This part locks a plug-in power supply into its server bay and lets go when a thumb pushes its grip to the right; 100,000 are needed a year. Measure x inward from the inner face of the case's left wall (0.8 thick), y from the front, z from the underside, in mm. The wall has a window at y 11.4–19.4, z 30.7–35.7, and 3.6 holes at y 31 and 39, z 34.2. The front panel's flange covers the wall to y=9.6, and its notch is open from x 3.3 to 16 above z=37.2; the roof is at z=39.6, and an inlet fills x>4.8 below z=28 up to y=17.4. The bay's catch edge lies at y=12: reach 1.5 to 2.5 past the wall's outside, hold 150 N, withdraw fully, release at 5 to 20 N, and end in a flat blade at z=35.8 for a grip centred at y=-8.6.

Spring, tooth and arm are one stamping of C45, 0.8 thick, bent soft, then hardened to 44 HRC, nickel plated and at once baked at 200 °C, so that hydrogen from the plating can't crack the spring. A separate spring and slider would crowd the 4.8 beside the inlet.

The rivets sit close behind the tooth, so a slit lets the spring start behind them, at y = 46, and run forward underneath. It is 9 high. A newton at the grip moves the tooth's land at least 0.25; with the 1.5° preload, drawing it just inside takes 6 to 10 N, to be tested. The notch stops the arm after 4.8. The stress is then at most 14 × 55 / 0.96 = 800 MPa, within what this hardness bears.

The tooth is folded out through the window and stands 1.8 proud. Its front is square to hold; its back is a ramp that starts 0.2 inside the wall's outer face, so the bay's edge can't catch it. The arm passes through the panel's notch and cranks down to the blade, whose 1.5 hole keys the grip.

The model, in FreeCAD:

```python
"""Latch, drawn as riveted in place. x = 0 is the middle of the case, so the left wall's inner face is at x = -37.2; y and z are the brief's.
Before riveting, the spring leans 1.5 degrees towards the wall: that is its preload."""

import FreeCAD as App
import Part
from FreeCAD import Vector
from math import radians, sin, tan

WIDTH = 76
FRONT_H = 40.4
T = 0.8  # sheet
OUT = WIDTH / 2
IN = OUT - T
RELIEF, CORNER = 1, 0.4
RIVET_HOLE = 3.6
LATCH_RIVETS = [(31, 34.2), (39, 34.2)]
LATCH_T, LATCH_R, LEAF_LOW, LEAF_TOP, LEAF_END = 0.8, 1.2, 20, 37.2, 54
SLIT = 1.4
SLIT_Y = 26.5
SLIT_Z = 29.7
SLIT_END = 46
ARM_LEFT, ARM_RIGHT, ARM_Z, CRANK_Y, CRANK_ANGLE = -33.5, -26, 38.8, -2, 50
BLADE_Y, BLADE_KEY, BLADE_HOLE = -9.6, (-29.5, -7.6), 1.5  # the grip's plastic flows through the hole
TOOTH_FRONT, TOOTH_BACK, TOOTH_Z, TOOTH_PROUD, TOOTH_LAND, TOOTH_HEEL = 12.4, 19, 33.2, 1.8, 2, 0.2
TAB_Z = 35.8
LEAF_X = -IN + LATCH_T / 2

X, Y, Z = Vector(1, 0, 0), Vector(0, 1, 0), Vector(0, 0, 1)


def rounded(corners, origin, u_axis, v_axis):
    """A polygon; a corner (u, v, r) is rounded."""
    points = [origin + u_axis * c[0] + v_axis * c[1] for c in corners]
    turns = []
    for i, c in enumerate(corners):
        p = points[i]
        if len(c) == 2:
            turns.append((p,))
            continue
        r = c[2]
        back = (points[i - 1] - p).normalize()
        ahead = (points[(i + 1) % len(points)] - p).normalize()
        half = back.getAngle(ahead) / 2
        middle = p + (back + ahead).normalize() * (r / sin(half) - r)
        turns.append((p + back * (r / tan(half)), middle, p + ahead * (r / tan(half))))
    edges = []
    for i, turn in enumerate(turns):
        edges.append(Part.LineSegment(turns[i - 1][-1], turn[0]).toShape())
        if len(turn) == 3:
            edges.append(Part.Arc(*turn).toShape())
    return Part.Face(Part.Wire(edges))


bend, s, h = LATCH_R + LATCH_T / 2, SLIT / 2, LATCH_T / 2
knee, root, neck, tip = LEAF_X + bend, TOOTH_Z + bend, TOOTH_BACK + RELIEF, -OUT - TOOTH_PROUD
inner, outer = LATCH_R, LATCH_R + LATCH_T  # bend radii

# leaf
leaf = rounded(
    [(TOOTH_FRONT, LEAF_TOP), (TOOTH_FRONT, root), (TOOTH_BACK, root), (TOOTH_BACK, root + CORNER), (neck, root + CORNER, CORNER), (neck, LEAF_LOW, 2),
     (LEAF_END, LEAF_LOW, 2), (LEAF_END, LEAF_TOP, 2), (SLIT_Y + s, LEAF_TOP, 1), (SLIT_Y + s, SLIT_Z + s, 1), (SLIT_END, SLIT_Z + s, 0.65),
     (SLIT_END, SLIT_Z - s, 0.65), (SLIT_Y - s, SLIT_Z - s, 2), (SLIT_Y - s, LEAF_TOP)],
    Vector(-IN, 0, 0), Y, Z)
latch = leaf.extrude(X * LATCH_T)
for y, z in LATCH_RIVETS:
    latch = latch.cut(Part.makeCylinder(RIVET_HOLE / 2, LATCH_T, Vector(-IN, y, z), X))

# tooth, bent outwards, with a square front and a slanted back
tooth_section = rounded(
    [(LEAF_X - h, root + CORNER), (LEAF_X - h, TOOTH_Z + h, inner), (tip, TOOTH_Z + h),
     (tip, TOOTH_Z - h), (LEAF_X + h, TOOTH_Z - h, outer), (LEAF_X + h, root + CORNER)],
    Vector(0, TOOTH_FRONT, 0), X, Z)
tooth = tooth_section.extrude(Y * (TOOTH_BACK - TOOTH_FRONT))
slant = Part.Face(Part.makePolygon([
    Vector(tip, TOOTH_FRONT + TOOTH_LAND, 0),
    Vector(TOOTH_HEEL - OUT, TOOTH_BACK, 0),
    Vector(tip, TOOTH_BACK, 0),
    Vector(tip, TOOTH_FRONT + TOOTH_LAND, 0),
])).extrude(Z * FRONT_H)
tooth = tooth.cut(slant)

# bend from the leaf to the arm
shoulder_section = rounded(
    [(LEAF_X - h, LEAF_TOP - 1), (LEAF_X + h, LEAF_TOP - 1), (LEAF_X + h, ARM_Z - h, inner),
     (knee + LATCH_T, ARM_Z - h), (knee + LATCH_T, ARM_Z + h), (LEAF_X - h, ARM_Z + h, outer)],
    Vector(0, TOOTH_FRONT, 0), X, Z)
shoulder = shoulder_section.extrude(Y * (SLIT_Y - s - TOOTH_FRONT))

# cranked arm, from its root to the blade inside the grip
crank_end = CRANK_Y - (ARM_Z - TAB_Z) / tan(radians(CRANK_ANGLE))
miter = h * tan(radians(CRANK_ANGLE / 2))
arm_section = rounded(
    [(SLIT_Y - s, ARM_Z + h), (CRANK_Y - miter, ARM_Z + h, outer), (crank_end - miter, TAB_Z + h, inner), (BLADE_Y, TAB_Z + h),
     (BLADE_Y, TAB_Z - h), (crank_end + miter, TAB_Z - h, outer), (CRANK_Y + miter, ARM_Z - h, inner), (SLIT_Y - s, ARM_Z - h)],
    Vector(knee, 0, 0), Y, Z)
arm_outline = rounded(
    [(knee, SLIT_Y - s), (knee, TOOTH_FRONT - 2), (ARM_LEFT, TOOTH_FRONT - 4, 2), (ARM_LEFT, BLADE_Y + 1.5, 1), (ARM_LEFT + 1.5, BLADE_Y, 1),
     (ARM_RIGHT, BLADE_Y, 1), (ARM_RIGHT, TOOTH_FRONT, 2), (knee + 3, SLIT_Y - s, 1)],
    Vector(0, 0, 0), X, Y)
arm = arm_section.extrude(X * (ARM_RIGHT - knee)).common(arm_outline.extrude(Z * FRONT_H))
blade_hole = Part.makeCylinder(BLADE_HOLE / 2, 2 * LATCH_T, Vector(*BLADE_KEY, TAB_Z - LATCH_T))

result = latch.fuse(tooth).fuse(shoulder).fuse(arm).cut(blade_hole).removeSplitter()
Part.show(result)
```
